The upper floor of a robot's base carries two columns, a lidar and a computer. Datum: the robot's middle, y to the rear.

- Six M8 posts below: (±102, −165), (±102, −75), (±130, 118).
- Columns above, two M8 each: (±130, 5), (±130, 45).
- M4 cover posts: (±130, −65), (±130, 92).
- M4 cover rests: (±170, ±170), (±60, ±170).
- Lidar, 77 mm square, hung at (0, −152) by M3 on a 56 mm square.
- Computer, M4: (±72, ±35).
- Cables in 22 mm grommet holes: (±130, −33), (0, −92), (68, 90).

A foot on the cover puts 250 N on a corner rest. A push on the screen bends the columns' feet by 38 N m in all. A shell with a 396 mm square opening, corner radius 40, must lift past it. One per robot, 100 a year.

The shell's opening sets the outline. The deck is 370 mm wide and runs from y = −195 to 185, so it covers the lidar and still clears the opening by 3 mm at the front. Its front corners need a radius, here 25 mm: square ones would foul the opening's own 40 mm corners.

I use 5 mm S235 steel, laser cut, tapped M4 for the computer and zinc plated. A corner rest stands 68 mm from the nearest post, so 250 N gives 17 N m. If only a 60 mm strip carries it, less a 9 mm hole, the stress is 17,000 / (51 × 25 / 6) = 80 MPa. Each column brings 19 N m, which a strip 71 mm wide net of holes takes at 64 MPa. Both are well below the 235 MPa yield.

CAD program (FreeCAD, mm):

```python
"""Deck."""

import FreeCAD as App
import Part
from FreeCAD import Vector

CLEAR = {3: 3.4, 4: 4.5, 5: 5.5, 6: 6.6, 8: 9.0}
BUSH_HOLE = 22


def both(*points):
    """Each point on the -X side, then on the +X side."""
    return [(side * x, y) for side in (-1, 1) for x, y in points]


def four(x, y, at=(0, 0)):
    """The corners of a rectangle of these half sizes."""
    return [(at[0] + i * x, at[1] + j * y) for i in (-1, 1) for j in (-1, 1)]


PLATE_T = 5
DECK_W = 370
DECK_Y = (-195, 185)
DECK_POSTS = both((102, -165), (102, -75), (130, 118))
COVER_RESTS = four(170, 170) + four(60, 170)
COMPUTER_AT = (0, 0)
COMPUTER_HOLES = four(72, 35)
LIDAR_AT = (0, -152)
LIDAR_HOLES = four(28, 28)
DECK_BUSH, DECK_SUPPLY_BUSH = (0, -92), (68, 90)
COLUMN_X = 130
CORE_Y = 25
CORE_PORTS = (-20, 20)
RISER_Y, COVER_POST_Y = -33, (-65, 92)  # cable way and cover posts inside each column
CORE_SCREWS = both(*[(COLUMN_X, CORE_Y + y) for y in CORE_PORTS])
COVER_POSTS = both(*[(COLUMN_X, y) for y in COVER_POST_Y])
RISERS = both((COLUMN_X, RISER_Y))


def moved(points, to):
    return [(to[0] + x, to[1] + y) for x, y in points]


DECK_TAPS = {4: moved(COMPUTER_HOLES, COMPUTER_AT)}


def holes(table, thickness):
    """Cylinders for round holes from {diameter: places}."""
    return [Part.makeCylinder(d / 2, thickness + 2, Vector(x, y, -1))
            for d, places in table.items() for x, y in places]


def plate(size, radius, thickness, table, at=(0, 0)):
    """A flat plate with round corners and round holes."""
    corner = Vector(at[0] - size[0] / 2, at[1] - size[1] / 2, 0)
    part = Part.makeBox(size[0], size[1], thickness, corner)
    upright = [e for e in part.Edges if e.BoundBox.ZLength > thickness / 2]
    part = part.makeFillet(radius, upright)
    if table:
        part = part.cut(holes(table, thickness))
    return part


table = {CLEAR[8]: DECK_POSTS + CORE_SCREWS, CLEAR[4]: COVER_POSTS + COVER_RESTS, CLEAR[3]: moved(LIDAR_HOLES, LIDAR_AT),
         BUSH_HOLE: [*RISERS, DECK_BUSH, DECK_SUPPLY_BUSH], **DECK_TAPS}

result = plate((DECK_W, DECK_Y[1] - DECK_Y[0]), 25, PLATE_T, table, (0, sum(DECK_Y) / 2))
Part.show(result)
```
